- Last gear of a toy camera's pitch drive. It turns the head's pivot, and must let it slip when a hand forces the head or the head meets its stop.
- Datum: the pivot's axis, with x outward along it from the inner face of the gear's space.
- Pivot: 4.6 mm in diameter, ending at x = 1.5.
- O-ring that links gear and pivot: bore 4.5, cord 1.0, rubber of 70 Shore A, greased with silicone.
- Mating gear: PA6, 25 teeth, module 0.4, 20° pressure angle, 1.5 wide, 9.8 from the datum axis.
- Neighbours: a fixed plate at x = -0.1 and a cover at x = 1.7, which comes no nearer to the axis than 4.0 mm.
- Slip torque: about 12 mN·m, 24 at worst. Speed 90° a second.
- The teeth run dry.
- 200,000 a year.

The centre distance sets the teeth: 2 × 9.8 / 0.4 - 25 = 24. I mould the wheel in acetal, which runs dry against PA6 with little wear. The gate is on the outer face, 3.2 mm from the axis, where its stub passes inside the cover's edge. At 12 mN·m the teeth carry 12 / 4.8 = 2.5 N, and 5 N at worst.

The clutch lies inside the wheel, so it takes no extra width. The bore's seat is 6.1 mm in diameter. It leaves 0.75 mm between wheel and pivot for the 1 mm cord, a squeeze of a quarter. That sets the slip torque together with the grease, so it varies with the ring's tolerance.

A lip 0.35 mm thick at the outer end keeps the ring in, and clears the pivot by 0.1 mm. The other end has a 0.2 mm lead-in, so that the wheel slides over the ring when it is already on the pivot. Between seat and tooth roots 1.25 mm of rim remains.

The model, in build123d:

```python
"""Tilt wheel. The pivot's axis is z here: z is the brief's x, from the same zero."""

import math
from build123d import *

def polar(radius, degrees):
    return radius * math.cos(math.radians(degrees)), radius * math.sin(math.radians(degrees))


PIVOT_PLAY = 0.2
MODULE = 0.4
WHEEL_TEETH = 24
BACKLASH = 0.03
GEAR_W = 1.5
DRIVE_D = 4.6
O_RING_CORD = 1.0
CLUTCH_SQUEEZE = 0.25
GLAND_LIP = 0.35


def turned(points):
    """An outline of (radius, z) points, revolved about z."""
    return Solid.revolve(Face(Wire.make_polygon([(r, 0, z) for r, z in points])), 360, Axis.Z)


def gear_outline(teeth, phase=0.0):
    """Involute teeth of 20 degrees; with no phase, one points along +y."""
    pitch = MODULE * teeth / 2
    base, root, tip = pitch * math.cos(math.radians(20)), pitch - 1.25 * MODULE, pitch + MODULE
    involute = lambda r: math.tan(a := math.acos(min(base / r, 1))) - a
    half = lambda r: math.degrees((math.pi * MODULE / 2 - BACKLASH) / (2 * pitch) + involute(pitch) - involute(r))
    radii, edges = [max(base, root) + (tip - max(base, root)) * k / 4 for k in range(5)], []
    for k in range(teeth):
        at = 90 + (k + phase) * 360 / teeth
        for s in (-1, 1):
            edges += [Edge.make_spline([Vector(*polar(r, at + s * half(r))) for r in radii]), Edge.make_line(polar(root, at + s * half(root)), polar(radii[0], at + s * half(root)))]
        edges.append(Edge.make_three_point_arc(polar(tip, at - half(tip)), polar(tip, at), polar(tip, at + half(tip))))
        edges.append(Edge.make_three_point_arc(polar(root, at + half(root)), polar(root, at + 180 / teeth), polar(root, at + 360 / teeth - half(root))))
    return Face(Wire(edges))


def gland(squeeze, width):
    """A bore that squeezes an O-ring onto the driven pivot: a lead-in at z = 0, and at its far end a lip that keeps the ring in."""
    seat, lip, depth = DRIVE_D / 2 + O_RING_CORD * (1 - squeeze), (DRIVE_D + PIVOT_PLAY) / 2, width - GLAND_LIP
    return turned([(0, 0), (seat + 0.2, 0), (seat, 0.2), (seat, depth), (lip, depth), (lip, width), (0, width)])


with BuildPart() as wheel:
    extrude(gear_outline(WHEEL_TEETH), GEAR_W, dir=(0, 0, 1))
    add(gland(CLUTCH_SQUEEZE, GEAR_W), mode=Mode.SUBTRACT)

result = wheel.part
```
